Half the housing of a sealed latch actuator, split on the plunger's axis, takes two M3 bolts at (0, -12.9) and (-15, -12.9), in mm from the front bolt and the axis, and meets a cover with 2.2 mm screws at (1.9, 11.6), (-26.1, 9.3), (-56.4, -7.3), (-7.5, -12.9) and 1.2 mm dowels at (2.3, -10.4), (-54.1, -7.3). Together they hold a 12 x 10 x 24 mm gear motor (front at -25.1, 4 mm boss), a 12 mm cam with a 13.1 mm flange at -18.5, a plunger (12 mm piston, 8 mm stem, 3 mm keys reaching 7.8 mm), a 13.3 mm wide switch board 14 mm below the axis, a 6.4 x 2.8 mm grommet at (-30.7, -13.3), a 13.2 mm bellows cuff at 4.8 and 0.6 x 1.4 mm gaskets. A 6 mm shim at -23.8 brings 60 N rearward; IP67, 60 °C, 50,000 yearly.

The shell must locate a whole drive train, carry 60 N and stay tight. I mould it in 30% glass-filled nylon, stiff enough to hold a gasket between screws. Every seat draws square to the joint, with half a degree to one degree of draft on most walls, so the mould needs no slides.

Walls at the joint are mostly 1.7 mm: a groove 0.9 mm wide and 0.5 mm deep, with a 0.4 mm land on each side. The gaskets run inside all four screws, so no screw hole can leak inward.

A 1.1 mm bulkhead takes the shim's thrust, and the gearbox sits 0.2 mm behind it, out of the load. The barrel's bore is 12.3 mm, 0.15 mm clear of cam and piston all round. A groove keeps the cam's flange from walking forward.

Pilot holes are 1.75 mm with a countersink, so the thread-forming screws start cleanly and raise no burr in the joint. The dowel holes are 1.35 mm, which lines up the half-bores yet still closes by hand.

CAD program (build123d, mm):

```python
"""Base shell."""

import functools
import math
from build123d import *

DRAFT = 1
WALL = 1.7  # the seal's groove and a land each side of it
EDGE, BLEND, COVE = 0.4, 0.3, 0.6  # radii of the housing's edges, of its inside corners, and round the middle block
PLAY = 0.1  # round the units in their seats
RUN = 0.15  # on the radius of sliding fits
BARREL_R, BARREL_REAR, FRONT = 7.85, -50.8, 4.1
TAIL_R, TAIL = 6.7, -53.3
BLOCK_REAR, BLOCK_FRONT, BLOCK_Y, BLOCK_Z = -38.7, -23.9, 7.65, 6.9
KEEL_Y, KEEL_Z = 5.7, -9.5
POCKET_REAR, POCKET_FRONT, POCKET_Y, POCKET_Z, POCKET_EDGE = -28.9, -18.1, 7.8, -18.8, 1
BAY_REAR, BAY_Y = -31.5, 5.2  # the pocket's narrower rear, where the lead is anchored
RIDGE_R, RIDGE_Y, RAMP_REAR, RAMP_FRONT = 9.9, 3.2, -21.5, -14
FLANGE_Y, FLANGE_TOP, FLANGE_Z, FLANGE_CORNER, FLANGE_HEEL = 5.7, -9.2, -16, 4.4, 2.5
MOUNT_D, MOUNT_PITCH, MOUNT_Z = 3.28, 15, -12.9  # for M3 or 4-40 bolts, or M4 thread-forming screws
RIB_T, RIB_PITCH = 1.2, 7.5
LUG_R, LUG_Y, LUG_FOOT, LUG_NECK = 2.2, 4.6, 8.7, 3.4
FRONT_LUG = (FRONT - LUG_R, 11.6)
MIDDLE_LUG = (BLOCK_FRONT - LUG_R, 9.3)
REAR_LUG = (-56.4, KEEL_Z + LUG_R)
FLANGE_SCREW = (-MOUNT_PITCH / 2, MOUNT_Z)
MOUNT_HOLES = [(0, MOUNT_Z), (-MOUNT_PITCH, MOUNT_Z)]
LUGS = [FRONT_LUG, MIDDLE_LUG, REAR_LUG]
NOSE_END, NOSE_R, NOSE_SEAT_R, NOSE_SEAT_END = 6.7, 7, 6.8, 5.5  # seat and bead for the bellows
PILOT_D = 1.75
SCREWS = [*LUGS, FLANGE_SCREW]
LEAD_IN = 0.3
MOTOR_W = 12
MOTOR_H = 10
GEARBOX_L = 9
CAN_L = 15
BOSS_D = 4
BOSS_H = 0.8
MOTOR_X, BULKHEAD_T = -25.1, 1.1
MOTOR_GAP, END_PLAY = 0.2, 0.3  # in front of the gearbox and behind it, so that only the shim takes the thrust
BULKHEAD_FRONT = MOTOR_X + MOTOR_GAP + BULKHEAD_T
SHIM_D, SHIM_T = 6, 0.5  # DIN 988, 3 x 6 x 0.5
SHIM_LEAD_IN = BULKHEAD_FRONT - MOTOR_X - BOSS_H + RUN  # catches the shim wherever it lies between the gearbox's boss and the cam
CAM_R = 6
CAM_REAR = BULKHEAD_FRONT + SHIM_T
DRUM_REAR = -18.5
TRACK_LOW = -14.4
RIM_T = 1.1
RIM_GROOVE_R = 6.8
STEM_R = 4
PISTON_R = CAM_R
KEY_W, KEY_Z = 3, 7.8
WIRE_D = 1.4
WIRE_Z = -13.3
WINDOW_Y = 3.3
WINDOW_H = 3
ROOM_Y = KEEL_Y - WALL  # inside the keel and the bay
SWITCH_L = 13.3
SWITCH_H = 7
SWITCH_Z = WIRE_Z - WIRE_D / 2  # the board's upper face, on which the wires lie straight
BOARD_T, BOARD_W, BOARD_CORNER, LEDGE = 1, SWITCH_L, 0.5, 0.6
BOARD_Z = SWITCH_Z - BOARD_T  # its lower face, which carries the small parts
SHOULDER_Z = SWITCH_Z + SWITCH_H + RUN
GROOVE_W = 0.9
GROOVE_DEPTH = 0.5
SEAL_BEND = 0.7
SEAL_PROUD = 0.15
DOWEL_D, DOWEL_H, DOWEL_PLAY = 1.2, 1.4, 0.15
DOWELS = [(2.3, -10.4), (-54.1, REAR_LUG[1])]
CORE_W, CORE_H, CORE_DEPTH, CORE_X = 1.6, 3.4, 3.2, 3.2  # lightening of the flange, each side of its screw
BORE_R = PISTON_R + RUN
KEYWAY_Z, KEYWAY_REAR = KEY_Z + RUN, TRACK_LOW
RIM_GROOVE = (DRUM_REAR - END_PLAY, DRUM_REAR + RIM_T + MOTOR_GAP)
FLOOR_Z = POCKET_Z + WALL
SEAT_Y, SEAT_Z = MOTOR_W / 2 + PLAY, MOTOR_H / 2 + PLAY
UP = (Align.CENTER, Align.CENTER, Align.MIN)
SIDE = Plane.XZ  # sketches on the parting plane; they extrude toward the screw heads


def polar(r, degrees):
    return r * math.cos(math.radians(degrees)), r * math.sin(math.radians(degrees))


def pad(x0, x1, z0, z1, depth, corner=0, edge=0, draft=DRAFT):
    """A drafted block that stands on the parting plane."""
    with BuildPart() as block:
        with BuildSketch(SIDE):
            with Locations(((x0 + x1) / 2, (z0 + z1) / 2)):
                Rectangle(x1 - x0, z1 - z0)
        extrude(amount=depth, taper=draft)
        rim = block.edges().group_by(Axis.Y)
        if corner and corner == edge:
            fillet(block.edges() - rim[-1], edge)
        elif corner:
            fillet(block.edges() - rim[0] - rim[-1], corner)
        if edge and corner != edge:
            fillet(block.edges().group_by(Axis.Y)[0], edge)
    return block.part


def drum(r, x0, x1, top=None, edge=0, draft=DRAFT):
    """Half a cylinder about the axis, with drafted ends and, if asked, a flat top and a round rear edge."""
    lean = math.tan(math.radians(draft)) * (r + 1)
    with BuildPart() as half:
        with BuildSketch(Plane.YZ.offset(x0 - 1)):
            Circle(r)
            split(bisect_by=Plane.YZ, keep=Keep.BOTTOM)
        extrude(amount=x1 - x0 + 2)
        with BuildSketch():
            Polygon((x0 - lean, r + 1), (x0 + lean, -r - 1), (x1 - lean, -r - 1), (x1 + lean, r + 1), align=None)
        extrude(amount=r + 1, both=True, mode=Mode.INTERSECT)
        if edge:
            fillet([e for e in half.edges() if e.geom_type != GeomType.LINE and e.center().X < x0 + 1], edge)
        if top:
            split(bisect_by=Plane((0, 0, top), z_dir=(0, -math.sin(math.radians(draft)), math.cos(math.radians(draft)))), keep=Keep.BOTTOM)
    return half.part


def lug(centre, foot, width):
    """A screw lug: a round boss on a neck that runs to the point foot."""
    x, z = centre
    with BuildPart() as boss:
        with BuildSketch(SIDE):
            with Locations(centre):
                Circle(LUG_R)
            with Locations(((x + foot[0]) / 2, (z + foot[1]) / 2)):
                Rectangle(abs(x - foot[0]) or width, abs(z - foot[1]) or width)
        extrude(amount=LUG_Y, taper=DRAFT)
        fillet(boss.edges().group_by(Axis.Y)[0], EDGE / 2)
    return boss.part


def ridge():
    """The crowned rib over the upper keyway, ramped down into the barrel at its rear."""
    with BuildPart() as rib:
        with BuildSketch(Plane.XY):
            Polygon((RAMP_REAR - 1, 0), (FRONT + 1, 0), (FRONT + 1, RIDGE_R), (RAMP_FRONT, RIDGE_R),
                    (RAMP_REAR - 1, BARREL_R - (RIDGE_R - BARREL_R) / (RAMP_FRONT - RAMP_REAR)), align=None)
        revolve(axis=Axis.X)
        add(pad(RAMP_REAR - 2, FRONT, BORE_R - 1, RIDGE_R + 1, RIDGE_Y), mode=Mode.INTERSECT)
        fillet([e for e in rib.faces().sort_by(Axis.Y)[0].edges() if e.center().Z > BARREL_R and RAMP_REAR < e.center().X < FRONT - 1], BLEND)
    return rib.part


def flange():
    """The bar with the mounting holes, and the web and three ribs that carry it under the barrel."""
    rear, top = POCKET_FRONT - 1, -BORE_R + 2
    ribs = [FRONT + 2, *(-k * RIB_PITCH for k in range(3)), rear - 2]
    with BuildPart() as bar:
        with BuildSketch(SIDE) as outline:
            with Locations(((rear + FRONT) / 2, (top + FLANGE_Z) / 2)):
                Rectangle(FRONT - rear, top - FLANGE_Z)
            heel, toe = outline.vertices().group_by(Axis.Y)[0].sort_by(Axis.X)
            fillet(toe, FLANGE_CORNER)
            fillet(outline.vertices().sort_by_distance(heel)[0], FLANGE_HEEL)
        extrude(amount=FLANGE_Y, taper=DRAFT)
        for front, back in zip(ribs, ribs[1:]):
            window = pad(back + RIB_T / 2, front - RIB_T / 2, FLANGE_TOP, 0, FLANGE_Y - RIDGE_Y + 0.5, EDGE, EDGE)
            add(mirror(window, SIDE.offset(FLANGE_Y / 2 + 0.25), mode=Mode.PRIVATE), mode=Mode.SUBTRACT)
        face = bar.faces().sort_by(Axis.Y)[0]
        fillet([e for e in face.edges() if e.center().Z < top - 0.5 and e.center().X > rear + 0.2], BLEND)
    return bar.part


def barrel():
    """The barrel with the middle block and its lug blended into it; behind the lug its top is flat."""
    lean = math.radians(DRAFT)
    with BuildPart() as body:
        add(drum(BARREL_R, BARREL_REAR, FRONT, edge=BLEND))
        add(pad(BLOCK_REAR, BLOCK_FRONT, -BLOCK_Z, BLOCK_Z, BLOCK_Y, EDGE, EDGE))
        fillet([body.edges().sort_by_distance((BLOCK_FRONT, *polar(BARREL_R, angle)))[0] for angle in (135, 225)], COVE)
        with Locations(Plane((MIDDLE_LUG[0], 0, BLOCK_Z), x_dir=(1, 0, 0), z_dir=(0, -math.sin(lean), math.cos(lean)))):
            Box(-BARREL_REAR, 3 * BLOCK_Y, BARREL_R, align=(Align.MAX, Align.CENTER, Align.MIN), mode=Mode.SUBTRACT)
        add(lug(MIDDLE_LUG, (MIDDLE_LUG[0], BLOCK_Z - 1), LUG_NECK))
        fillet(body.edges().sort_by_distance((MIDDLE_LUG[0], -LUG_Y, BLOCK_Z))[0], EDGE)
    return body.part


@functools.cache
def skin():
    """The outside of one shell, solid."""
    with BuildPart() as body:
        add(barrel())
        add(drum(TAIL_R, TAIL, BARREL_REAR + 1, edge=EDGE))
        add(pad(TAIL, POCKET_REAR + 1, KEEL_Z, 0, KEEL_Y, EDGE, EDGE))
        with BuildPart() as pocket:
            add(pad(POCKET_REAR, POCKET_FRONT, POCKET_Z, 0.5, POCKET_Y))
            fillet(pocket.edges().group_by(Axis.Y)[0].sort_by(Axis.X)[-1], POCKET_EDGE)
            fillet([e for e in pocket.edges() if e.center().Y < -1 and e.center().Z < 0 and (e.center().Z < POCKET_Z + 1 or e.center().X < POCKET_REAR + 1)], EDGE)
        add(ridge())
        add(flange())
        add(lug(FRONT_LUG, (FRONT_LUG[0], LUG_FOOT), 2 * LUG_R))
        add(lug(REAR_LUG, (TAIL + 1, REAR_LUG[1]), 2 * LUG_R))
        under = -math.sqrt(BARREL_R ** 2 - KEEL_Y ** 2)
        corners = [((BARREL_REAR + BLOCK_REAR) / 2, -KEEL_Y, under), (RAMP_FRONT, -RIDGE_Y, math.sqrt(BARREL_R ** 2 - RIDGE_Y ** 2)),
                   (POCKET_FRONT, -KEEL_Y, under), (POCKET_FRONT, -FLANGE_Y, MOUNT_Z), (FRONT_LUG[0], -RIDGE_Y, LUG_FOOT)]
        for corner in corners:
            fillet(body.edges().sort_by_distance(corner)[0], BLEND)
        fillet(body.edges().sort_by_distance((FRONT, -BARREL_R, 0))[0], EDGE / 2)
        add(pad(BAY_REAR, POCKET_REAR + 1, POCKET_Z + PLAY, KEEL_Z + 1, BAY_Y, EDGE, EDGE))
        with BuildPart():  # nose
            with BuildSketch(Plane.XY):
                Polygon((FRONT - 1, 0), (NOSE_END, 0), (NOSE_END - 0.2, NOSE_R - LEAD_IN), (NOSE_END - 0.5, NOSE_R), (NOSE_SEAT_END + LEAD_IN, NOSE_R),
                        (NOSE_SEAT_END, NOSE_SEAT_R), (FRONT - 1, NOSE_SEAT_R), align=None)
            revolve(axis=Axis.X)
            split(bisect_by=SIDE)
    return body.part


def seal_lines():
    """The middle of the walls at the shell joint: one line over the motor and one under the pocket, each from the bellows' cuff to the grommet."""
    out = WALL / 2
    nose_x, nose_z, front_x = (FRONT + NOSE_SEAT_END) / 2, NOSE_SEAT_R - WALL, FRONT - out
    key_z, bore_z, motor_z = KEYWAY_Z + out, BORE_R + out, BLOCK_Z - out
    step_x, tail_x, bay_x, wall_x = BULKHEAD_FRONT - out, TAIL + out, BAY_REAR + out, POCKET_FRONT - out
    window = WINDOW_H / 2 - SEAL_PROUD
    nose = [(nose_x, NOSE_SEAT_R + SEAL_PROUD), (nose_x, nose_z), (front_x, nose_z), (front_x, key_z)]
    upper = [*nose, (KEYWAY_REAR, key_z), (RAMP_REAR, bore_z), (step_x, bore_z), (step_x - bore_z + motor_z, motor_z), (BARREL_REAR + WALL, motor_z),
             (tail_x, TAIL_R - out), (tail_x, KEEL_Z + out), (bay_x, KEEL_Z + out), (bay_x, WIRE_Z + window)]
    lower = [*((x, -z) for x, z in nose), (wall_x, -key_z), (wall_x, FLOOR_Z - out), (bay_x, FLOOR_Z - out), (bay_x, WIRE_Z - window)]
    lines = []
    for points in (upper, lower):
        with BuildLine(SIDE) as line:
            FilletPolyline(*points, radius=SEAL_BEND)
        lines.append(line.wire())
    return lines


def across(line):
    """The plane square to a seal's line at its start."""
    return Plane(line @ 0, x_dir=(0, 1, 0), z_dir=line % 0)


@functools.cache
def room():
    """What one shell hides: the seats of motor, cam, plunger, board and grommet."""
    gearbox_rear, bulkhead_rear = MOTOR_X - GEARBOX_L - END_PLAY, MOTOR_X + MOTOR_GAP
    can_rear = gearbox_rear - CAN_L - PLAY
    pocket_rear, pocket_front, pocket_y = POCKET_REAR + WALL - PLAY, POCKET_FRONT - WALL, BOARD_W / 2 + RUN  # with room for the switch's float on its pins
    with BuildPart() as hollow:
        add(drum(SEAT_Y, can_rear, gearbox_rear + 1, top=SEAT_Z + PLAY))  # motor can
        add(drum(TAIL_R - WALL, TAIL + WALL, can_rear + 1))  # its tags
        add(pad(gearbox_rear, bulkhead_rear, -SEAT_Z - PLAY, SEAT_Z + PLAY, SEAT_Y, draft=DRAFT / 2))  # gearbox
        add(pad(BLOCK_REAR + WALL, gearbox_rear - RIB_T, -SEAT_Z - PLAY, SEAT_Z + PLAY, SEAT_Y + PLAY, EDGE))  # corners of the block
        add(pad(TAIL + WALL, pocket_rear + 1, KEEL_Z + WALL, 0, ROOM_Y, EDGE))  # way of the motor leads
        add(drum((BOSS_D + PLAY) / 2, MOTOR_X - 1, BULKHEAD_FRONT + 1))  # the bulkhead centres the gearbox by its boss
        add(pad(MOTOR_X - 2, bulkhead_rear + RUN, -SEAT_Z, SEAT_Z, 2 * LEAD_IN, draft=20))  # lead-in for the gearbox
        add(pad(BULKHEAD_FRONT - SHIM_LEAD_IN, CAM_REAR + 2, -SHIM_D / 2 - 1, SHIM_D / 2 + 1, 1, draft=40))  # and for the shim
        add(drum(BORE_R, BULKHEAD_FRONT - PLAY / 4, FRONT - WALL, draft=DRAFT / 2))  # the cam's journal and the piston's guide
        add(drum(RIM_GROOVE_R, *RIM_GROOVE, draft=DRAFT / 2))  # groove for the cam's flange
        add(drum(STEM_R + RUN, FRONT - WALL - 1, NOSE_END + 1))  # the stem's guide
        add(pad(KEYWAY_REAR, FRONT - WALL, -KEYWAY_Z, KEYWAY_Z, KEY_W / 2 + RUN, draft=DRAFT / 2))  # keyways
        add(pad(pocket_rear, pocket_front, BOARD_Z - PLAY / 2, SHOULDER_Z + PLAY / 2, pocket_y, draft=DRAFT / 2))  # board and switch
        add(pad(pocket_rear + LEDGE, pocket_front - LEDGE, FLOOR_Z, BOARD_Z + 1, pocket_y, draft=DRAFT / 2))  # under them, between the ledges
        for x, y, way in ((pocket_front, 0, -1), (pocket_rear, PLAY - ROOM_Y, 1)):
            with BuildSketch(Plane.YZ.offset(x + way * PLAY / 2)):
                Polygon((y, BOARD_Z - PLAY - LEAD_IN), (y, BOARD_Z + PLAY), (y - 1.2, BOARD_Z + PLAY), align=None)
            extrude(amount=1, dir=(way, 0, 0))  # the ledges' lead-ins
        with BuildSketch(Plane.XY.offset(BOARD_Z - PLAY - LEAD_IN)):
            with Locations((pocket_rear, -ROOM_Y)):
                RegularPolygon(BOARD_CORNER, 4)
        extrude(amount=BOARD_T + 2 * (PLAY + LEAD_IN))  # a chamfer that clears the routed round beside the board's tab
        add(pad(pocket_rear, pocket_front, SHOULDER_Z - 2, -SEAT_Z + PLAY, ROOM_Y, draft=DRAFT / 2))  # the switch's boot, between the shoulders
        add(pad(BULKHEAD_FRONT - PLAY / 4, pocket_front, SHOULDER_Z, 0, ROOM_Y, draft=DRAFT / 2))  # from there up to the lobe
        add(pad(BAY_REAR + WALL, pocket_rear + 1, FLOOR_Z, KEEL_Z + WALL + 1, ROOM_Y, draft=DRAFT / 2))  # the wire bay
        with BuildSketch(Plane.YZ.offset(BAY_REAR - 1)):
            with Locations((0, WIRE_Z)):
                SlotOverall(2 * WINDOW_Y, WINDOW_H)
        extrude(amount=WALL + 2)  # the grommet's window
        for side in (-1, 1):
            x = FLANGE_SCREW[0] + side * CORE_X
            add(pad(x - CORE_W / 2, x + CORE_W / 2, MOUNT_Z - CORE_H / 2, MOUNT_Z + CORE_H / 2, CORE_DEPTH, EDGE))
    return hollow.part


@functools.cache
def shell():
    """What both shells have in common."""
    with BuildPart() as half:
        add(skin())
        add(room(), mode=Mode.SUBTRACT)
        with BuildSketch(SIDE):
            with Locations(*MOUNT_HOLES):
                Circle(MOUNT_D / 2)
        extrude(amount=FLANGE_Y, mode=Mode.SUBTRACT)
        for line in seal_lines():
            with BuildSketch(across(line)):
                Rectangle(2 * GROOVE_DEPTH, GROOVE_W)
            sweep(path=line, mode=Mode.SUBTRACT)  # the seal's groove, with a land on both sides
    return half.part


with BuildPart() as base:
    add(shell())
    mirror(about=SIDE, mode=Mode.REPLACE)
    with BuildSketch(SIDE):
        with Locations(*SCREWS):
            Circle(PILOT_D / 2)
    extrude(amount=-FLANGE_Y, mode=Mode.SUBTRACT)  # pilot holes
    with Locations(*[Location((x, 0, z), (-90, 0, 0)) for x, z in SCREWS]):
        Cone(PILOT_D / 2 + LEAD_IN, PILOT_D / 2, LEAD_IN, align=UP, mode=Mode.SUBTRACT)
    with BuildSketch(SIDE):
        with Locations(*DOWELS):
            Circle((DOWEL_D + DOWEL_PLAY) / 2)
    extrude(amount=-DOWEL_H - LEAD_IN, mode=Mode.SUBTRACT)  # for the cover's dowels

result = base.part
```
